Rain must not get into a robot's battery bay. The bay opens through a flat metal deck by a hole of 296 x 76 mm with 4 mm corners. A flat metal lid, 368 x 96 mm with 6 mm corners, lies centred over it. Design the seal between them.

From the common centre, M3 screws pass through at 0, ±60 and ±120 mm along by ±43 mm across, and at ±176 by ±33 mm. They can draw the lid down to any gap between 1 and 3 mm, and are set in sealant, so that no water follows their threads inside. Both sheets are only 2 mm thick and painted.

The lid comes off now and then for the battery. The seal sees -20 to 50 °C and water jets. Quantity: 40 a year.

Thin sheets call for a seal that yields easily, so this is soft closed-cell EPDM foam, 2 mm thick. Open cells would let water soak through at so light a squeeze. Drawn down to a gap of 1.4 mm, it is squeezed by 30%, which takes up the sheets' waviness.

The ring fills the whole overlap: 368 x 96 mm outside, 296 x 76 mm inside. Along the sides that gives 10 mm, at the ends 36 mm. Flush with both edges, it is easy to lay true, and hides nothing of the opening when the battery is lifted.

The side screws stand in the middle of the 10 mm. Their 3.4 mm holes leave 3.3 mm of foam inside and outside, so the ring isn't broken anywhere. All 14 holes also hold it in place while the lid goes on.

It is cut from sheet by laser in one piece, without joints at the corners where water could pass. For 40 a year, a cutting die wouldn't pay.

The model, in build123d:

```python
"""Hatch gasket."""

from contextlib import contextmanager
from build123d import *

CLEAR = {2: 2.4, 3: 3.4, 4: 4.5, 5: 5.5, 6: 6.6, 8: 9}
SCREW_X = 176
BATTERY = (260, 72, 112)
HATCH = (368, 96)
FOAM_T = 2
HATCH_ENDS, HATCH_NUTS = [(x, y) for x in (-SCREW_X, SCREW_X) for y in (-33, 33)], [(x, y) for x in range(-120, 121, 60) for y in (-43, 43)]
HATCH_SCREWS = HATCH_ENDS + HATCH_NUTS
CUT = Mode.SUBTRACT


@contextmanager
def layer(start, end, mode=Mode.ADD, plane=Plane.XY):
    """A sketch, extruded between two heights over its plane."""
    with BuildSketch(plane.offset(min(start, end))) as sketch:
        yield
    extrude(sketch.sketch, amount=abs(end - start), dir=plane.z_dir, mode=mode)


def disc(d, *centres, mode=Mode.ADD):
    with Locations(*(centres or [(0, 0)])):
        Circle(d / 2, mode=mode)


with BuildPart() as p:
    with layer(0, FOAM_T):
        RectangleRounded(*HATCH, 6)
        RectangleRounded(BATTERY[0] + 36, 76, 4, mode=CUT)
        disc(CLEAR[3], *HATCH_SCREWS, mode=CUT)

result = p.part
```
